A rubber door seal runs up each side of a wash cabinet's doorway, and screws alone would pull through it. Design the piece that clamps it to the jamb.

The seal is 1,120 long and its base is 3 thick. It lies on a flat steel flange and is held by ten 4.2 tapping screws. They stand in one row at 110 spacing, centred on the seal's length. The flat of its base runs from 13 on the door's side of the row to 12.5 on the other. The seal's lip stands 15 out from the flange into the doorway. Keep your part and the screw heads, which are 3.5 high, below that, because a loaded basket passes close by.

Press the rubber down evenly, also at the ends, against 0.2 N per mm of length. It is splashed by alkaline detergent at 60 °C, and hands come near it during loading. We need 80 a year.

The clamp is a flat strip 25 × 2, as long as the seal at 1,120, laser-cut from stainless 304 and passivated against the detergent. Its width uses nearly all of the flat beside the screws.

The thickness is set by the ends, where 65 mm overhangs the last screw. With I = 25 × 2³ / 12 = 16.7 mm⁴, the rubber's 0.2 N/mm bends the overhang up by 0.2 × 65⁴ / (8 × 200,000 × 16.7) = 0.13 mm. The strip also turns at the last screw, where the moment is 0.2 × 65² / 2 = 423 N·mm, against about 143 at the next one. Its slope there is (110 × (2 × 423 + 143) / 6 − 0.2 × 110³ / 24) / (200,000 × 16.7) = 0.0021, which adds 0.0021 × 65 = 0.14 mm. So the tip lifts by 0.27 mm, under a tenth of the rubber's thickness. A 1 mm strip would lift eight times as far, about 2.2 mm, and let the 3 mm rubber loose. Between screws it bows much less.

Seal, strip and screw heads together stand 3 + 2 + 3.5 = 8.5 from the flange, well under the 15 of the seal's lip, so the strip costs no width in the doorway.

The ten holes are 4.8, which gives the 4.2 screws some play to find their pilots. The corners have a radius of 2, as hands and loads pass here. The laser leaves the long edges sharp enough to cut a hand, so all edges are deburred and broken by 0.3 before the strip is passivated.

CAD program (CadQuery, mm):

```python
"""Jamb strip."""

import cadquery as cq

SKIN_HOLE = 4.8
LINTEL_Z = 1778
WIPER_LEAN = 15
STRIP_W = 25
STRIP_T = 2
JAMB_SEAL_Z = (643, LINTEL_Z - WIPER_LEAN)
JAMB_SCREWS = range(-495, 496, 110)  # from the seal's middle

half = (JAMB_SEAL_Z[1] - JAMB_SEAL_Z[0]) / 2

# Edges are modelled square; all are deburred and broken by 0.3 before passivation
strip = (
    cq.Workplane("XY")
    .rect(STRIP_W, 2 * half)
    .extrude(-STRIP_T)
    .edges("|Z")
    .fillet(2)
    .pushPoints([(0, y) for y in JAMB_SCREWS])
    .hole(SKIN_HOLE)
)

result = strip
```
